This piece links an ankle servo's shaft to the shoe of a dancing robot, and it is also the front bearing of that ankle. Datum: the servo's boss face on the shaft axis, forward positive.

The spline is 4.8 mm across with 20 teeth, 3.6 mm long, three of them merged into one master tooth pointing up; a 2 mm screw enters its end. The leg's wall lies from 2.5 to 4.0 mm, in ABS, with an 8.4 mm bore, bevelled 0.3 mm at its front edge. The shoe's floor is 10.5 mm below the axis. Two 1.7 mm screws come up through it, 4.2 mm either side of the axis and 6.0 mm forward. Ribs on the floor leave 13.8 mm between them, and the shoe's end wall is at 7.8 mm.

The joint swings ±30°, dry, at up to 0.15 N m. A pull on the foot puts 33.5 N on this bearing. Two per robot: 200,000 a year.

The hub slides on ABS without grease, thousands of times, so it is moulded in acetal.

An 8 mm journal, 3.6 mm long, runs through the leg's wall and stops 0.7 mm short of the servo. Under the 33.5 N pull it presses on 8 × 1.2 mm of wall, behind the bore's bevel: 3.5 MPa. The toothed socket inside it has a matching master gap, so the foot cannot go on at a wrong angle.

In front of the wall the journal becomes a 3.4 mm plate that stands on the shoe's floor. The plate starts 0.3 mm clear of the leg and ends 0.1 mm short of the shoe's end wall. It widens from 11 mm at the axis to 13.6 mm at the foot, which fits between the ribs, and its lower corners are bevelled to lead it in.

The centre screw's head sinks into a 4.5 mm well over a 1.2 mm web. Two pilot holes, 5.8 mm deep, take the shoe's screws.

The part in FreeCAD (millimetres):

```python
"""Ankle hub. z runs forward along the shaft from the servo's boss face; y is up."""

import math
import FreeCAD as App
import Part
from FreeCAD import Vector

DRAFT = 0.6  # degrees, on the journal, the screw head's well and the pilot holes
SEAT = 0.05
LEAD_IN = 0.3
ANKLE_Z = 16.5
PILOT, CLEAR = {2: 1.6, 1.7: 1.35}, {2: 2.3, 1.7: 2.0}
WELL = {2: 4.5, 1.7: 3.8}
WEB = 1.2  # under a screw's head
SPLINE_D = 4.8
SPLINE_ROOT = 4.3
SPLINE_TEETH = 20
SPLINE_LENGTH = 3.6
SHOE_FLOOR = 6
CHEEK_Y, CHEEK_THICK, CHEEK_HALF, CHEEK_R, CHEEK_SCREWS, CHEEK_LEAD_IN = 18.3, 3.4, 6.8, 5.5, (-4.2, 4.2), 0.7  # the plate on the shoe's floor
JOURNAL_D, JOURNAL_LENGTH, ANKLE_SERVO_Y = 8, 3.6, -14


def polygon(points, z):
    """A closed wire through (x, y) points at height z."""
    corners = [Vector(x, y, z) for x, y in points]
    return Part.makePolygon(corners + corners[:1])


def inset(points, d):
    """The corners of a counterclockwise polygon with its sides moved in by d."""
    normals = []
    for (x1, y1), (x2, y2) in zip(points, points[1:] + points[:1]):
        length = math.hypot(x2 - x1, y2 - y1)
        normals.append(((y1 - y2) / length, (x2 - x1) / length))
    moved = []
    for i, (x, y) in enumerate(points):
        (ax, ay), (bx, by) = normals[i - 1], normals[i]
        k = d / (1 + ax * bx + ay * by)
        moved.append((x + k * (ax + bx), y + k * (ay + by)))
    return moved


def post(tip, root, d, draft=DRAFT):
    """A round boss or core pin, d across at its tip and wider toward its root."""
    tip = Vector(tip)
    way = Vector(root) - tip
    if not draft:
        return Part.makeCylinder(d / 2, way.Length, tip, way)
    return Part.makeCone(d / 2, d / 2 + way.Length * math.tan(math.radians(draft)), way.Length, tip, way)


def hole(mouth, way, d, depth):
    """A cored hole, d across at its mouth, with a lead-in; a deep one has draft."""
    mouth, way, draft = Vector(mouth), Vector(way), DRAFT * (depth > 4)
    pin = post(mouth + way * depth, mouth, d - 2 * depth * math.tan(math.radians(draft)), draft)
    return pin.fuse(post(mouth + way * (LEAD_IN + SEAT), mouth - way * SEAT, d - 2 * SEAT, 45))


def spline_outline(z, more=0.0):
    """Three teeth toward +x are one master tooth, so that a hub goes on in one position only."""
    turn = math.pi / SPLINE_TEETH
    radii = {k: (SPLINE_ROOT if k % 2 and abs(k) > 1 else SPLINE_D) / 2 + more for k in range(-SPLINE_TEETH, SPLINE_TEETH)}
    return Part.Face(polygon([(r * math.cos(k * turn), r * math.sin(k * turn)) for k, r in radii.items()], z))


def spline_socket(mouth, master=0):
    """The seat of a servo's spline from z = mouth, with the hole for its centre screw; master: the angle of the master tooth."""
    teeth = spline_outline(mouth, 0.02).extrude(Vector(0, 0, SPLINE_LENGTH - mouth))
    teeth.rotate(Vector(0, 0, 0), Vector(0, 0, 1), master)
    entry = post((0, 0, mouth + 0.6), (0, 0, mouth), SPLINE_ROOT - 0.2, 45)
    return teeth.fuse(entry).fuse(post((0, 0, SPLINE_LENGTH + WEB), (0, 0, mouth), CLEAR[2], 0)).removeSplitter()


def cheek_holes(face):
    return [hole((u, SHOE_FLOOR - ANKLE_Z, face + CHEEK_THICK / 2), (0, 1, 0), PILOT[1.7], 5.8) for u in CHEEK_SCREWS]


def ankle_cheek(face):
    """A plate that stands on the shoe's floor, from z = face, with a journal that runs in the leg's wall."""
    foot = SHOE_FLOOR - ANKLE_Z
    shrink = CHEEK_THICK * math.tan(math.radians(1))

    # the flanks run on past y = 0 until they end inside the round head
    flank = [(CHEEK_R - (CHEEK_HALF - CHEEK_R) / 2, 2), (CHEEK_HALF, -4), (CHEEK_HALF, foot + CHEEK_LEAD_IN), (CHEEK_HALF - CHEEK_LEAD_IN - 1, foot - 1)]  # its corner leads into the shoe's nest
    outline = flank[::-1] + [(-x, y) for x, y in flank]
    plate = Part.makeLoft([polygon(outline, face), polygon(inset(outline, shrink), face + CHEEK_THICK)], True, True)
    plate = plate.cut(Part.makeBox(20, 5, 20, Vector(-10, foot - 5, face - 5)))

    head = Part.makeCone(CHEEK_R, CHEEK_R - shrink, CHEEK_THICK, Vector(0, 0, face))
    head.rotate(Vector(0, 0, 0), Vector(0, 0, 1), -90)  # puts its seam inside the plate

    tip = face - JOURNAL_LENGTH
    journal = post((0, 0, tip), (0, 0, face), JOURNAL_D - 0.05)
    journal = journal.makeChamfer(LEAD_IN, [e for e in journal.Edges if abs(e.CenterOfMass.z - tip) < 0.01])

    cheek = plate.fuse(head).removeSplitter().fuse(journal).removeSplitter()
    for pin in cheek_holes(face):
        cheek = cheek.cut(pin)
    return cheek


face = CHEEK_Y + ANKLE_SERVO_Y
hub = ankle_cheek(face)
hub = hub.cut(spline_socket(face - JOURNAL_LENGTH, 90))
hub = hub.cut(post((0, 0, SPLINE_LENGTH + WEB), (0, 0, face + CHEEK_THICK), WELL[2]))

result = hub
Part.show(result)
```
